The shoulder motor of a robot arm drives a reducer through a gear on its shaft. A plate has to carry the motor, close the grease room and hold the gear true to the reducer. Depths are from the motor's flange face toward the reducer.

- Motor: 80 mm frame, 4.1 kg, 70 mm pilot, four M6 screws on a 90 mm circle.
- Reducer: its rear spigot, 105.97 mm across, ends at 29 mm.
- Housing: seat face at 5 mm, eight M5 threads on 142 mm, the first at 22.5 degrees. Its 113.1 mm bore is not exactly in line with the reducer.
- A grease chamber surrounds the bore from 22 to 47 mm. Grease must reach the reducer's open rear.
- Cables pass 73 mm below the axis.
- Motor reaction 4.5 N m peak.
- 300 a year.

The housing's bore and the reducer's spigot are on offer for centring, and only the spigot matters to the gear. So the plate is a cup. Its 106 mm mouth slides 6 mm over the reducer's spigot, while its 112.76 mm outside lies loose in the housing. An O-ring in a groove at 12 mm bridges that gap before the grease chamber begins.

It is turned from 6061 billet, so motor pilot and cup can share one axis. The floor is 19 mm thick and takes blind M6 threads 13.5 mm deep, which cannot leak. A second O-ring groove seals the motor's face.

The cup's wall is 3.4 mm thick. Four 6 mm holes through it, at 25 mm, let grease in from the chamber. The rim is 156 mm across and 5 thick, and is clamped by eight M5 screws. Its lower edge is cut flat 73 mm from the axis, clear of the cables.

The model, in CadQuery:

```python
"""J2 motor plate."""

import cadquery as cq

WIDE_SLIP = 0.12
LEAD = 0.5  # lead-in chamfer
CORD_DEPTH = 1.5
CORD_WIDTH = 2.65
STRETCH = 0.4
PITCH = {6: 1}
CLEAR = {5: 5.5}
GREASE_WAY = 6

J2_PILOT, J2_PCD, J2_SCREW = 70, 90, 6
J2_SEAL = J2_PILOT + 4
R2_PILOT = 113
R2_BACK = -46
R2_TAIL = 106
R2_X = 36
PLATE2_X = -34
PLATE2_D, PLATE2_RIM, PLATE2_THICK, PLATE2_PCD = 156, 5, 19, 142
WAY_ROOF = -73
PLATE2_SEAL_Z, PLATE2_CUP, PLATE2_SPIGOT = 12, R2_X + R2_BACK - PLATE2_X + PLATE2_RIM + 6, R2_PILOT - 2 * WIDE_SLIP
PLATE2_FLAT = WAY_ROOF  # its rim is cut back over the cable way
MOTOR_HOLE_DEPTH = 13.5


def ring_groove(d, z):
    """Rows of an O-ring's groove in a spigot, centred on z, rising."""
    root = round(d) - 2 * CORD_DEPTH
    return [(d, z - CORD_WIDTH / 2), (root, z - CORD_WIDTH / 2), (root, z + CORD_WIDTH / 2), (d, z + CORD_WIDTH / 2)]


def face_groove(bore):
    """Groove in a flat face; an O-ring of that bore is stretched over its inner wall, and so stays in it."""
    inner = (bore + STRETCH) / 2
    return cq.Workplane("XY").circle(inner + CORD_WIDTH).circle(inner).extrude(CORD_DEPTH)


# (diameter, z)
PLATE2_ROWS = [(J2_PILOT, 0), (PLATE2_D, 0), (PLATE2_D, PLATE2_RIM), (PLATE2_SPIGOT, PLATE2_RIM),
               *ring_groove(PLATE2_SPIGOT, PLATE2_SEAL_Z), (PLATE2_SPIGOT, PLATE2_CUP),
               (R2_TAIL, PLATE2_CUP), (R2_TAIL, PLATE2_THICK), (J2_PILOT, PLATE2_THICK)]

plate = (
    cq.Workplane("XZ")
    .polyline([(d / 2, z) for d, z in PLATE2_ROWS])
    .close()
    .revolve(360, (0, 0), (0, 1))
)
inner, outer = cq.selectors.RadiusNthSelector(0), cq.selectors.RadiusNthSelector(1)
plate = plate.edges("%CIRCLE").edges(inner).chamfer(LEAD)  # both ends of the motor's pilot bore
plate = plate.faces("<Z").edges(outer).chamfer(1)
plate = plate.faces(">Z").edges(outer).chamfer(1)
plate = plate.faces(">Z").edges(inner).chamfer(LEAD)

plate = plate.cut(face_groove(J2_SEAL))
plate = plate.cut(
    cq.Workplane("XY", origin=(0, PLATE2_FLAT - PLATE2_D, 0))
    .box(2 * PLATE2_D, PLATE2_D, PLATE2_RIM, centered=(True, False, False))
)

# turret screws
plate = plate.cut(
    cq.Workplane("XY").polarArray(PLATE2_PCD / 2, 22.5, 360, 8).circle(CLEAR[5] / 2).extrude(PLATE2_RIM)
)

# motor screws: thread, then the tap drill's run-on
pitch = PITCH[J2_SCREW]
motor_holes = cq.Workplane("XY").polarArray(J2_PCD / 2, 45, 360, 4)
plate = plate.cut(motor_holes.circle(J2_SCREW / 2).extrude(MOTOR_HOLE_DEPTH))
plate = plate.cut(
    cq.Workplane("XY")
    .polarArray(J2_PCD / 2, 45, 360, 4)
    .circle((J2_SCREW - pitch) / 2)
    .extrude(MOTOR_HOLE_DEPTH + 2 * pitch)
)

# grease ways, each bored across the cup through both walls
for way in ((1, 1, 0), (-1, 1, 0)):
    plate = plate.cut(
        cq.Workplane(cq.Plane(origin=(0, 0, PLATE2_THICK + 6), xDir=(0, 0, 1), normal=way))
        .circle(GREASE_WAY / 2)
        .extrude(PLATE2_SPIGOT / 2 + 0.5, both=True)
    )

result = plate
```
